Close the top of a sweeper's filter box and carry its suction fan. Datum: middle of the front edge of the box's rim, x to the left, y to the rear, in mm.

- The rim is 488 wide, with an opening from x = −214 to 214 and y = 32 to 204. A notch widens the opening to x = −234 between y = 176 and 192, for a nut under your plate. Its M5 nuts are at (±226, 20), (±226, 216), (−180, 20), (110, 20) and (100, 216).
- The fan housing stands on top, with a 102 inlet at (−10, 124). M5 screws enter from above at (82, 44), (80, 196), (−200, 42) and (−226, 184). Its outlet ends at y = 227, where a foam seal also closes on your edge.
- Two rubber mounts for a filter shaker hang below, on M4 screws at (86, 120) and (202, 120). Its lead needs a 20 mm grommet at (164, 65).

Suction reaches 1,000 Pa. The impeller turns 2 mm above you; a 12 mm test finger from below must not reach it. 200 a year.

One flat plate can be lid, fan base and finger guard. It is 3 mm S235, laser-cut, 480 × 227 mm, so its rear edge lines up with the fan's outlet for the seal.

Suction presses it down with 1,000 Pa × 0.074 m² = 74 N. Over the 172 mm span that bends it about 0.02 mm, far less than the 2 mm below the impeller.

The inlet is cut as fifteen slots, 4 mm wide, with 3 mm bars between them. The slots follow the 102 mm circle and leave 4,650 mm² open, over half of it.

Seven slots, 11 mm wide, would leave 6,240 mm² open, but fail the finger test. The 12 mm test finger tapers to a tip about 4 mm thick, which passes an 11 mm slot and reaches the impeller, only 5 mm above the plate's underside. The 4 mm slots stop the tip inside the sheet, and no separate grille is needed.

The sheet is too thin for M5 threads, so four 7 mm holes take weld nuts underneath for the fan's screws. Holes of 5.8 mm match the rim, and 4.5 mm ones the shaker's mounts. The plate is powder-coated once the nuts are on.

The model, in CadQuery:

```python
"""Fan plate. x and y are the brief's; z counts from the floor under the robot, and the plate's underside, on the rim, is z = 706."""

import math
import cadquery as cq

WALL_X = 240
PLATE_T = 3
WELD_HOLE = {5: 7, 6: 8}
RIM_Z = 703
RIM_SCREWS = [(-226, 20), (110, 20), (226, 20), (-226, 216), (100, 216), (226, 216), (-180, 20)]
FAN_AT = (-10, 124)
FAN_EYE = 102
SCROLL_MOUTH = -103
SCROLL_SCREWS = [(80, 92), (-72, 90), (82, -190), (-60, -216)]
SHAKER_AT = (144, 120)
BUFFER_X = 58
SIDES = (1, -1)

FAN_PLATE_Z = RIM_Z + PLATE_T
FAN_SCREWS = [(FAN_AT[0] + v, FAN_AT[1] - u) for u, v in SCROLL_SCREWS]
BUFFERS = [(SHAKER_AT[0] + s * BUFFER_X, SHAKER_AT[1]) for s in SIDES]
SHAKER_GROMMET = (SHAKER_AT[0] + 20, SHAKER_AT[1] - 55)

plate = (
    cq.Workplane("XY", origin=(0, 0, FAN_PLATE_Z))
    .box(2 * WALL_X, FAN_AT[1] - SCROLL_MOUTH, PLATE_T, centered=(True, False, False))
    .edges("|Z")
    .fillet(4)
)

for v in range(-49, 50, 7):  # the fan's eye is a grille, whose slots stop the tip of a test finger inside the sheet
    plate = (
        plate.pushPoints([(FAN_AT[0], FAN_AT[1] + v)])
        .slot2D(round(math.sqrt(FAN_EYE**2 - 4 * v**2)), 4)
        .cutBlind(PLATE_T)
    )

plate = (
    plate.pushPoints([SHAKER_GROMMET]).circle(20 / 2).cutBlind(PLATE_T)
    .pushPoints(RIM_SCREWS).circle(5.8 / 2).cutBlind(PLATE_T)
    .pushPoints(FAN_SCREWS).circle(WELD_HOLE[5] / 2).cutBlind(PLATE_T)
    .pushPoints(BUFFERS).circle(4.5 / 2).cutBlind(PLATE_T)
)

result = plate
```
